The electronics lid on a duct robot lies flush in a deck 68 mm wide; the lid is 61.4 wide and 3 thick, on a foam gasket. One piece across the deck must press its front half down at both edges. The deck has two M3 threads below the lid, 27 either side of the centreline; call their line zero, rearward positive. A connector stands at -13, 15.5 off centre, with a flange 13 across and 2.5 high and a plug 8.6 across above it. From +4.5 a camera's cap overhangs at 17 above the deck, and from +10.5 its case at 9. A hand may lean on the piece with 100 N. Quantity: 60 a year.

It has to bear at the edges and bridge what stands between, so it is an arch: two legs 13 wide, with an opening 42 wide and 8 high. The legs rest on the lid and on the deck beside it, which are level, so the screws draw metal onto metal and the foam is squeezed by a fixed amount.

Along the robot it is 16 wide. That leaves 0.7 to the connector's plug in front and 2.5 to the camera's case behind, and the connector's flange reaches a little way under the arch. It is 16 high, 1 below the camera's cap.

With 100 N on the middle of the 54 mm between screws, the 16 × 8 bridge sees 1350 / 171 = 8 MPa. It is milled from 6061: profiled from one side, faced on the other and drilled from above. The screw heads lie in counterbores 3.5 deep.

The model, in FreeCAD:

```python
"""Deck strap."""

import FreeCAD as App
import Part
from FreeCAD import Vector

CLEAR = {2.5: 2.9, 3: 3.4, 4: 4.5}
COUNTERBORE = {2.5: 5.2, 3: 6, 4: 7.6}
TAIL_HALF = 34
TAIL_EDGE = 2
STRAP_W, STRAP_H, STRAP_ARCH_HALF, STRAP_ARCH_H, STRAP_SCREW_Y, STRAP_SCREW_SEAT = 16, 16, 21, 8, 27, 12.5
ARCH_EDGE = 4.5


def drilled(d, depth, top):
    return Part.makeCylinder(d / 2, depth, top - Vector(0, 0, depth))


def counterbored(m, depth, sink, top):
    return drilled(CLEAR[m], depth, top).fuse(drilled(COUNTERBORE[m], sink, top))


def rounded(shape, y, z, radius):
    """Round the two edges along X at (-y, z) and (y, z)."""
    corners = [Vector(0, side * y, z) for side in (-1, 1)]
    edges = [e for e in shape.Edges if any(e.CenterOfMass.distanceToPoint(c) < 1e-3 for c in corners)]
    return shape.makeFillet(radius, edges)


STRAP_SCREWS = [side * STRAP_SCREW_Y for side in (-1, 1)]


def strap_outline(x):
    corners = [(-TAIL_HALF, 0), (-STRAP_ARCH_HALF, 0), (-STRAP_ARCH_HALF, STRAP_ARCH_H), (STRAP_ARCH_HALF, STRAP_ARCH_H), (STRAP_ARCH_HALF, 0),
               (TAIL_HALF, 0), (TAIL_HALF, STRAP_H), (-TAIL_HALF, STRAP_H)]
    points = [Vector(x, y, z) for y, z in corners]
    return Part.Face(Part.makePolygon(points + points[:1]))


strap = strap_outline(-STRAP_W / 2).extrude(Vector(STRAP_W, 0, 0))
strap = rounded(strap, STRAP_ARCH_HALF, STRAP_ARCH_H, ARCH_EDGE)
strap = rounded(strap, TAIL_HALF, STRAP_H, TAIL_EDGE)
for y in STRAP_SCREWS:
    strap = strap.cut(counterbored(3, STRAP_H, STRAP_H - STRAP_SCREW_SEAT, Vector(0, y, STRAP_H)))

result = strap.removeSplitter()
Part.show(result)
```
